A slit plastic sleeve hides the screws at a robot joint's turning seam, and something elastic has to hold it closed and give the seam a soft edge that people may touch. The sleeve is about 149 mm across and runs from a 151 mm shoulder at z = 0 to z 8, and the neighbouring link, also 151 mm across, turns past at z 8.5 and must not be rubbed. During assembly the ring waits on a 151 mm barrel before it is moved into place; it meets coolant mist at 0 to 45 °C, and the yearly need is 2,000.

It has to stretch over a barrel and then grip a smaller sleeve, so I compression mould it in silicone, as a plain closed ring.

The free bore is 145.8 mm. That is stretched by 3.6% on the barrel and by 2.2% on the sleeve, which holds the slit closed without glue, at 45 °C as well as at 20 °C. Silicone grows by about 0.025% per degree, so those 25 degrees take 0.6% of the stretch, and a moulding tolerance of about 0.5% can take its share too, which still leaves 1.1%. A bore of 147.8 mm would be stretched by only 0.8% on the sleeve and could lose all of it; a slack ring can creep across the gap and rub on the turning link.

It is 8 mm wide, which fills the sleeve from the shoulder and leaves 0.5 mm of air to the turning link. The wall is 1.9 mm, so once fitted the ring stands about 0.8 mm proud of its neighbours and is touched first. Both outer edges have a 0.3 mm chamfer.

The part in build123d (millimetres):

```python
"""Large seam ring."""

from collections import namedtuple
from functools import cache
from build123d import *

RING_UNDER = 3  # the free bore lies so far under the sleeve, to grip it at 45 C too
Size = namedtuple("Size", "d neck_d glide_t blue_w")  # the joint's outside, the neck under the sleeve, the sleeve's wall, the ring's width
LARGE = Size(d=151, neck_d=146, glide_t=1.4, blue_w=8)


def chamfered(corners):
    """The corners (d, z) or (d, z, chamfer) of a half section, as points (r, z)."""
    plain, points = [Vector(c[0] / 2, c[1]) for c in corners], []
    for k, corner in enumerate(corners):
        ways = [plain[k - 1], plain[(k + 1) % len(plain)]] if len(corner) > 2 else []
        points += [plain[k] + (way - plain[k]).normalized() * corner[2] for way in ways] or [plain[k]]
    return [(p.X, p.Y) for p in points]


def section(corners):
    """A half section in the XZ plane, to revolve about Z."""
    return Face(Wire.make_polygon([(r, 0, z) for r, z in chamfered(corners)]))


def blue_section(bore, d, width):
    """A ring that is stretched onto its seat: it is drawn with its free bore, and stands prouder by its stretch when fitted."""
    return [(bore, 0), (d, 0, 0.3), (d, width, 0.3), (bore, width)]


def seam_ring_section(j):
    return blue_section(j.neck_d + 2 * j.glide_t - RING_UNDER, j.d + 1.6 - RING_UNDER, j.blue_w)


@cache
def make_seam_ring(j):
    with BuildPart() as seam_ring:
        revolve(section(seam_ring_section(j)), Axis.Z)
    return seam_ring.part


result = make_seam_ring(LARGE)
```
